Between the base and the body of a hotel robot runs an open slot through which a laser scanner looks. Four of these parts carry the body across it.

- Faces: the deck's top below and the body floor's underside above, 25 apart.
- The deck is 4 thick with a 13 hole at each place; a post of 18 diameter stands right under it.
- The body floor is 4 thick with a 9 hole at each place.
- An M8 screw passes down through floor, part and deck into the post.
- The four stand on a 300 x 230 pattern and must locate the body sideways before the screws go in.
- Load on each: about 80 N of weight, and another 80 N when someone pushes the body hard at the top.
- They should hide as little of the scanner's view as possible, and are visible from outside.
- 8,000 a year.

Round bar gives the same narrow shadow from every side, so the part is turned from 18 mm 6061-T6 and anodised black, as it can be seen.

The body is 25 mm high between its faces. Below it a 12.7 mm spigot drops into the deck's 13 mm hole and locates the part with 0.3 mm of play. The spigot is 3 mm long in a 4 mm deck, so the shoulder always seats first and the spigot never touches the post. A 0.5 mm chamfer leads it in.

A second spigot on top, 11 mm across and 3 mm high with the same chamfer, locates the body: on flat tops the floor could slide freely until the screws are in. The floor's designer is asked to open its four holes from 9 to 11.3 mm, which gives this spigot 0.3 mm of play too. The two plays together let the body shift by at most 0.3 mm either way. The larger holes must be agreed before the part is made: a floor with 9 mm holes would rest on top of the spigots, 3 mm too high. This spigot has 1 mm of wall round the bore and stays below the floor's top, where a 16 mm washer under the screw's head still covers the hole.

A 9 mm bore clears the M8 screw and leaves the lower spigot a wall of 1.85 mm. The shoulder outside the 13 mm hole has 122 mm² of area. At 160 N the outside loads add only 1.3 MPa to the screw's clamping pressure, so they don't set the diameter; it matches the post below.

The model, in FreeCAD:

```python
"""Slot spacer."""

import FreeCAD as App
import Part
from FreeCAD import Vector

CLEAR = {3: 3.4, 4: 4.5, 5: 5.5, 6: 6.6, 8: 9}
DECK_Z = 219
DECK_T = 4
DECK_TOP = DECK_Z + DECK_T
FLOOR_Z = 248
POST_D = 18
SPIGOT_D, SPIGOT_H, SPIGOT_PLAY = 13, 3, 0.3
FLOOR_HOLE = 11.3  # in the body floor, for the top spigot

post_h = FLOOR_Z - DECK_TOP

bottom_spigot = Part.makeCylinder((SPIGOT_D - SPIGOT_PLAY) / 2, SPIGOT_H, Vector(0, 0, -SPIGOT_H))
bottom_edges = [e for e in bottom_spigot.Edges if abs(e.CenterOfMass.z + SPIGOT_H) < 1e-4]
bottom_spigot = bottom_spigot.makeChamfer(0.5, bottom_edges)

post = Part.makeCylinder(POST_D / 2, post_h)

top_spigot = Part.makeCylinder((FLOOR_HOLE - SPIGOT_PLAY) / 2, SPIGOT_H, Vector(0, 0, post_h))  # locates the body floor
top_edges = [e for e in top_spigot.Edges if abs(e.CenterOfMass.z - post_h - SPIGOT_H) < 1e-4]
top_spigot = top_spigot.makeChamfer(0.5, top_edges)

hole = Part.makeCylinder(CLEAR[8] / 2, post_h + 2 * SPIGOT_H + 2, Vector(0, 0, -SPIGOT_H - 1))

spacer = post.multiFuse([bottom_spigot, top_spigot]).removeSplitter().cut(hole)

result = spacer
Part.show(result)
```
